Male signal pin for a shielded data pair, two per connector, 4,000,000 a year.

Take the tip as zero. A female socket slides over the pin, so the front must be 0.5 mm in diameter and smooth. From 4.15 to 14.35 mm the pin and its wire lie in a split plastic insulator (permittivity 2.6) inside a metal tube with a 5.3 × 3.3 mm oval bore. The second pin is 2.0 mm away, and the pair should have 100 ohms.

The wire is stranded copper of 0.14 mm², about 0.5 mm across; its insulation, 1.2 mm in diameter, begins 13.05 mm behind the tip. The joint is made on a harness line and must stay tight from −40 to +105 °C.

The pin carries 1.5 A. Mating can push it back with 15 N, which it has to pass to the insulator.

A solid pin with a round tip suits cold heading from brass wire, with little waste at four million a year. Gold over nickel keeps the sliding contact clean.

The front is 0.5 mm as the socket asks. In the insulator the shank grows to 0.75 mm, which brings the pair to an estimated 102 ohms; left at 0.5 mm it would be about 30 ohms higher.

The rear is a 1.0 mm barrel with a 0.65 mm cup, 1.9 mm deep, under three diameters so that it can still be pierced. A 0.9 mm funnel gathers the strands. Crimping closes the cup to 0.38 mm, or 0.113 mm², so the strands are compacted to 81% of their section.

A collar, 1.35 mm across and 0.5 mm long, passes the push to the insulator: 15 N on 0.8 mm² is 19 MPa. It lowers the impedance locally, so it is kept short.

The model, in CadQuery:

```python
"""Signal pin, along x. Its tip is at x = 4.35, so take 4.35 from any x here to get the distance behind the tip."""

from math import sqrt
import cadquery as cq

EDGE_R = 0.2
SOFT_R = 0.3
PIN_X, PIN_D = 4.35, 0.5
SHANK_D, BARREL_X, BARREL_D, RING_X, RING_D, PIN_END = 0.75, 14.5, 1.0, 16.4, 1.35, 16.9
CUP_X, CUP_D, CUP_MOUTH_D, SQUEEZE_X, SQUEEZE_END = 15.0, 0.65, 0.9, 15.15, 16.25
WIRE_GRIP_D = 0.38  # the crimped cup's bore, which compacts the strands gas-tight
INSULATOR_X = 8.5


def pin_profile(crimped=True):
    """Profile (x, r) of the pin: contact with its round tip, then shank, barrel, collar and the cup with its funnel."""
    barrel_r, cup_r = BARREL_D / 2, CUP_D / 2
    tip_r = PIN_D / 2 - 0.01
    squeezed_r = sqrt(BARREL_D ** 2 - CUP_D ** 2 + WIRE_GRIP_D ** 2) / 2
    waist = [(CUP_X, barrel_r), (SQUEEZE_X, squeezed_r), (SQUEEZE_END, squeezed_r)] if crimped else []
    grip = [(RING_X, cup_r), (SQUEEZE_END, WIRE_GRIP_D / 2), (SQUEEZE_X, WIRE_GRIP_D / 2)] if crimped else []
    return (
        cq.Workplane("XY")
        .moveTo(PIN_X, 0)
        .lineTo(PIN_X, PIN_D / 2 - tip_r)
        .tangentArcPoint((PIN_X + tip_r, PIN_D / 2), relative=False)
        .polyline([
            (INSULATOR_X - SOFT_R, PIN_D / 2), (INSULATOR_X, SHANK_D / 2),
            (BARREL_X - EDGE_R, SHANK_D / 2), (BARREL_X, barrel_r), *waist,
            (RING_X, barrel_r), (RING_X, RING_D / 2), (PIN_END, RING_D / 2),
            (PIN_END, CUP_MOUTH_D / 2), (PIN_END - SOFT_R, cup_r), *grip,
            (CUP_X, cup_r), (CUP_X, 0),
        ], includeCurrent=True)
        .close()
    )


crimped = True

result = pin_profile(crimped).revolve(360, (0, 0, 0), (1, 0, 0))
```
